- Spreads the light of an LED strip into an even band along a robot's flank, to show its state to people nearby.
- Lies on a ledge of the side cover. Datum: the cover's back plane and the ledge's surface.
- The strip stands 3.5 to 9.5 from the back plane, 3 high and 636 long, and shines outward along the ledge.
- The ledge is flat out to 38, where the cover's edge begins to round. It is about 700 long. Seen from outside, the strip begins 20 from its left end and stops 51 short of its right end.
- A safety scanner looks along just above: nothing may rise more than 7 over the ledge.
- Indoors; wiped clean; no load but a careless hand.
- 200 a year, for both flanks.

Light enters at the inner edge and must leave over the top and the outer edge. A solid strip of opal acrylic does that without a housing. It is laser-cut, which also leaves a smooth edge for the light.

The width follows from the ledge. It starts at 10, half a millimetre off the LEDs, and ends at 37, just before the rounding: 27 wide. At 667 long it runs 27 past the strip on the right, so the lit band fades out inside the pane there. On the left it runs only 4 past, and the band stays lit up to the pane's end.

The scanner's view limits the height. A 5 mm pane on 1.1 mm foam tape stands 6.1 over the ledge. The LEDs still face its lower part. The tape also takes up the uneven surface of the cover. The corners are rounded to 8, so that no sharp point meets a hand or cloth.

The model, in CadQuery:

```python
"""Side diffuser.

The origin is the middle of its underside, 23.5 out from the cover's back plane and 1.1 over the ledge.
x runs along the ledge, z points up from it.
"""

import cadquery as cq

SIDE_LIGHT = (-322, 345)
DIFFUSER_W = 27
DIFFUSER_T = 5

length = SIDE_LIGHT[1] - SIDE_LIGHT[0]
width = DIFFUSER_W
t = DIFFUSER_T
r = 8

result = (
    cq.Workplane("XY")
    .rect(length, width)
    .extrude(t)
    .edges("|Z")
    .fillet(r)
)
```
